A printing machine's console, 700 mm wide, 186 mm high and open at the back, hangs on the front of two legs whose centres are 324.6 mm either side of the middle; this part closes its back and the gap above it, up to steel blocks whose undersides are 237.4 mm above the console's. Heights from the console's underside: M6 screws come forward out of each leg at 34 and 144 mm and draw the console against it, a wiring loom enters through a grommet for a 30 mm hole 220 mm left of the middle at 24 mm, and a 3.5 mm switch lead passes behind it at 219 mm, 56 mm right, and into the console at 44 mm, 20 mm right, in grommets for 10 mm holes. The grommets suit a 2 mm panel, hands and wash-up fluid reach the upper edge, and 200 are needed a year.

The part is clamped between two flat leg fronts and the console, so it can be a flat sheet. Laser cutting gives the outline and every hole in one step, without a bend.

I take 1.9 mm DC01. With no flange to stiffen the 598 mm between the legs, thickness has to do it: 1.9 mm is (1.9 / 1.52)³ = 1.95 times as stiff as 1.52 mm sheet, and it suits the 2 mm grommets. The sheet is 700 mm wide, like the console, and 236 mm high, which leaves 1.4 mm under the steel blocks.

Four 6.6 mm holes pass the console's screws, so the same screws hold both parts. The 30 mm hole takes the loom; two 10 mm holes lead the switch cable behind the sheet, where the operator can't snag it. The outline's edges are broken by 0.3 mm, as the upper one is within reach, and the sheet is powder coated.

The part in FreeCAD (millimetres):

```python
"""Apron. The console's back, which rises to just under the steel blocks.
z = 0 is the console's top, 186 above its underside; y = 0 is the front of the legs."""

import FreeCAD as App
import Part
from FreeCAD import Vector

Y = Vector(0, 1, 0)
Z = Vector(0, 0, 1)
SIDES = (-1, 1)
INCH = 25.4
SHEET_2 = 1.9
TUBE = 2 * INCH
CLEAR = {3: 3.4, 4: 4.5, 5: 5.5, 6: 6.6, 8: 9, 10: 11, 12: 13.5, 16: 17}
EDGE_BREAK = 0.3  # on cut edges that a hand meets
BASE_W = 700
LEG_X = (BASE_W - TUBE) / 2
CABLE_HOLE = 30
CONSOLE_TOP = 712
CONSOLE_LOW = 526
CONSOLE_SCREW_ZS, APRON_TOP = (560, 670), 762
CONSOLE_CABLE_AT, FLAP_LEAD_HOLES, LEAD_HOLE = (-220, 0, 550), [(56, 0, 745), (20, 0, 570)], 10  # for the console's loom and the switch lead


def drill(blank, d, points, way, depth):
    return blank.cut([Part.makeCylinder(d / 2, depth, point, way) for point in points])


def deburred(blank, t):
    """A steel sheet that is too large for the tumbler: the edges of its outline are broken by hand before coating, those of its holes are not."""
    edges = [e for e in blank.Edges if not e.isClosed() and abs(e.Length - t) > 0.001]
    return blank.makeChamfer(EDGE_BREAK, edges)


apron = Part.makeBox(BASE_W, SHEET_2, APRON_TOP - CONSOLE_LOW, Vector(-BASE_W / 2, -SHEET_2, CONSOLE_LOW - CONSOLE_TOP))
apron = drill(apron, CLEAR[6], [Vector(s * LEG_X, 0, z - CONSOLE_TOP) for s in SIDES for z in CONSOLE_SCREW_ZS], -Y, SHEET_2)
apron = drill(apron, CABLE_HOLE, [Vector(*CONSOLE_CABLE_AT) - Z * CONSOLE_TOP], -Y, SHEET_2)
apron = drill(apron, LEAD_HOLE, [Vector(*hole) - Z * CONSOLE_TOP for hole in FLAP_LEAD_HOLES], -Y, SHEET_2)

result = deburred(apron, SHEET_2)
Part.show(result)
```
